A commode chair's pail hangs by its rim between two of these supports, one on each side, which also hold up the sides of the seat. Take the pail's vertical axis at the height of the two cross tubes' axes as datum: the tubes are 22.2 mm in diameter and run sideways 160.5 mm in front and behind; the pail's rim edge, 141 mm in radius with ears to 147.5 mm, must rest 3.4 mm below the datum, its wall there is 127.5 mm in radius and tapers inward by 3.7°, and the seat's clamps on the rear tube begin 72 mm from the centreline. A seat foot outside the ears brings 630 N down, about 14,600 times over the chair's life, and urine and disinfectant will reach the part, of which 120,000 are made yearly.

One V-shaped rod does both jobs. Its straights slant 34° and lie 134.5 mm from the pail's axis, so the two rails together hold the pail on four sides with 1 mm of play. The point, bent to a 20 mm radius, stands 158 mm out, beyond the ears, where the seat's foot can reach it.

That reach costs strength. Each weld carries 315 N at 104 mm sideways, or 33 N·m; with the fore-and-aft share I estimate 39 N·m, which is 195 MPa in 12.7 mm S355 rod. At that stress a class 50 weld lasts about 34,000 loadings, still to be tested. Solid rod has no bore to cap or to collect liquid.

The ends are notched to the cross tubes and hang 5 mm below them, with room for weld all round. The rail is symmetrical, so one shape serves both sides.

The part in FreeCAD (millimetres):

```python
"""Bucket rail. A V whose straights carry the bucket and whose point carries the seat; its notched ends are welded all round under the cross tubes.
The origin is on the bucket's axis at the height of the rod's axis, 9.75 mm below the cross tubes' axes."""

from math import cos, radians, sin, tan
import FreeCAD as App
import Part
from FreeCAD import Vector

TUBE_D = 22.2  # 7/8 in steel tube
TUBE_R = TUBE_D / 2
ARM_Z = 600
ARM_HALF = 145  # middle of the arm to the axis of a leg
LEAN, SPLAY = 3.5, 4.5  # the legs stand out sideways, and fore and aft
CROSS_Z = 404
CROSS_Y = ARM_HALF + (ARM_Z - CROSS_Z) / cos(radians(LEAN)) * tan(radians(SPLAY))
NOTCH_D = 7 / 8 * 25.4
RAIL_D = 12.7  # 1/2 in steel rod; with the seat's side feet each carries up to 630 N
RAIL_REACH, RAIL_ANGLE, RAIL_BEND_R = 134.5, 34, 20  # a V: its straights from the bucket's axis, their slant, the bend between them
RAIL_PAST, RAIL_DROP = 4, 5  # its end runs past the cross tube's axis, and hangs below that tube
RAIL_Z = CROSS_Z - TUBE_R - RAIL_DROP + RAIL_D / 2


def slope(angle):
    return tan(radians(angle))


def bent_tube(path, d):
    """A solid rod along a path."""
    first = path.Edges[0]
    start = first.valueAt(first.FirstParameter)
    normal = first.tangentAt(first.FirstParameter)
    profile = Part.Wire(Part.Circle(start, normal, d / 2).toShape())
    return path.makePipeShell([profile], True, False)


RAIL_APEX = RAIL_REACH / cos(radians(RAIL_ANGLE))
RAIL_STRAIGHT = CROSS_Y / cos(radians(RAIL_ANGLE)) + RAIL_PAST
RAIL_NOTCHES = [Vector(RAIL_APEX - CROSS_Y * slope(RAIL_ANGLE), side * CROSS_Y, CROSS_Z - RAIL_Z) for side in (-1, 1)]


def rail_point(side, along):
    """A point on one straight of the V, so far from its apex."""
    return Vector(RAIL_APEX - along * sin(radians(RAIL_ANGLE)), side * along * cos(radians(RAIL_ANGLE)), 0)


def rail_rod(d):
    setback = RAIL_BEND_R * slope(RAIL_ANGLE)
    bend_x = RAIL_APEX - RAIL_BEND_R * (1 / cos(radians(RAIL_ANGLE)) - 1)
    path = Part.Wire([
        Part.LineSegment(rail_point(-1, RAIL_STRAIGHT), rail_point(-1, setback)).toShape(),
        Part.Arc(rail_point(-1, setback), Vector(bend_x, 0, 0), rail_point(1, setback)).toShape(),
        Part.LineSegment(rail_point(1, setback), rail_point(1, RAIL_STRAIGHT)).toShape(),
    ])
    return bent_tube(path, d)


notch = Part.makeCylinder(NOTCH_D / 2, 2 * TUBE_D, Vector(0, 0, -TUBE_D)).rotated(Vector(0, 0, 0), Vector(0, 1, 0), 90)

rail = rail_rod(RAIL_D)
for place in RAIL_NOTCHES:
    rail = rail.cut(notch.translated(place))

result = rail
Part.show(result)
```
